Design one blade of a two-blade folding propeller that turns clockwise seen from above. The propeller is 534 mm across with 178 mm pitch, and the pair lifts 55 N at 5,100 rpm.

The blade swings on a fixed 8 mm post, 28 mm from the rotor's axis. Above and below the root are flat clamps, with 9 mm left between the upper one and a spring stack of 14 mm diameter. The spring pushes the root up. A round boss of 28 mm diameter stands on the rotor's axis, and the blade must fold at least 120° either way before touching it. The tip may reach 239 mm from the post.

It works in spray and sun, and hirers will break some. Make 1,200 a year.

The shape is all curves, and spares must be cheap and alike, so I mould it in PA6 with 30% glass.

Spin pulls on the root with roughly 1 kN (0.029 kg, 0.13 m out, 534 rad/s), or 16 MPa in the neck's 66 mm². Lift adds 27.5 N x 150 mm / 40 mm³ = 103 MPa, less what the spin straightens out, so the neck needs a test. The root is a 17 mm ring, 9 mm high, with an 8.2 mm bore for the post. It tapers slightly from mid-height both ways so that it leaves the mould.

The neck is only 16.4 mm wide, 18 mm out from the post, so the blade folds 127° before it meets the boss.

Twist follows the 178 mm pitch from 72 mm out. Nearer the root it is held to about 16°, and it fades to nothing at the neck. The chord is widest, about 51 mm, 102 mm out. The outer edges stay 0.9 mm blunt, so the melt fills them and they chip less.

The part in build123d (millimetres):

```python
"""Clockwise blade."""

import math
from build123d import *

PROP_R, PROP_PITCH = 267, 178
PIVOT_R, PIVOT_D, PIVOT_PLAY = 28, 8, 0.2
ROOT_D, ROOT_H = 17, 9
BLADE_STEEPEST, BLADE_CAMBER = 18, 0.045
BLADE_ROWS = [(5.2, 5.8, 5.8, 6, 3, 0), (10, 7.5, 7.5, 5.5, 3, 0), (18, 8.2, 8.2, 4.8, 2.5, 0), (30, 11, 13, 4.2, 1.6, 0.45), (48, 16, 24, 3.8, 1, 0.9), (72, 20, 30, 3.5, 0.9, 1),
              (102, 20, 31, 3.1, 0.9, 1), (142, 19, 27, 2.6, 0.9, 1), (182, 16, 22, 2.1, 0.9, 1), (212, 12, 17, 1.8, 0.9, 1), (230, 6, 13, 1.5, 0.9, 1), (PROP_R - PIVOT_R, -1, 9, 1.3, 0.9, 1)]


def half_section(points):
    """A turned piece's outline as (radius, height) points."""
    with BuildSketch(Plane.XZ) as section:
        with BuildLine():
            Polyline(*points, close=True)
        make_face()
    return section.sketch


def blade_line(row, hand, share, rise=0.0):
    """A point at a share of the chord from the leading edge: on the cambered middle line, plus rise. hand is 1 for a blade that turns anticlockwise."""
    station, lead, trail, _, _, twist = row
    slope = twist * min(PROP_PITCH / (2 * math.pi * (station + PIVOT_R)), math.tan(math.radians(BLADE_STEEPEST)))
    y = lead - share * (lead + trail)
    camber = twist * 4 * BLADE_CAMBER * (lead + trail) * share * (1 - share)
    return Vector(station, hand * y, y * slope + camber + rise)


def blade_section(row, hand):
    thickness, blunt = row[3:5]
    fullness = [(0, 0), (0.05, 0.55), (0.15, 0.87), (0.32, 1), (0.55, 0.83), (0.8, 0.42), (1, 0)]
    back, face = ([blade_line(row, hand, share, side * (blunt + full * (thickness - blunt)) / 2) for share, full in fullness] for side in (1, -1))
    steps = [share for share, _ in fullness]
    return Wire([Edge.make_spline(back, parameters=steps), Edge.make_line(back[-1], face[-1]), Edge.make_spline(face, parameters=steps), Edge.make_line(face[0], back[0])])


ROOT_DRAFT = 0.08
ROOT_SECTION = [((PIVOT_D + PIVOT_PLAY) / 2, -ROOT_H / 2), (ROOT_D / 2 - ROOT_DRAFT, -ROOT_H / 2), (ROOT_D / 2, 0), (ROOT_D / 2 - ROOT_DRAFT, ROOT_H / 2), ((PIVOT_D + PIVOT_PLAY) / 2, ROOT_H / 2)]
hand = -1

with BuildPart() as blade:
    add(Solid.make_loft([blade_section(row, hand) for row in BLADE_ROWS]))
    revolve(half_section(ROOT_SECTION), Axis.Z)

result = blade.part
```
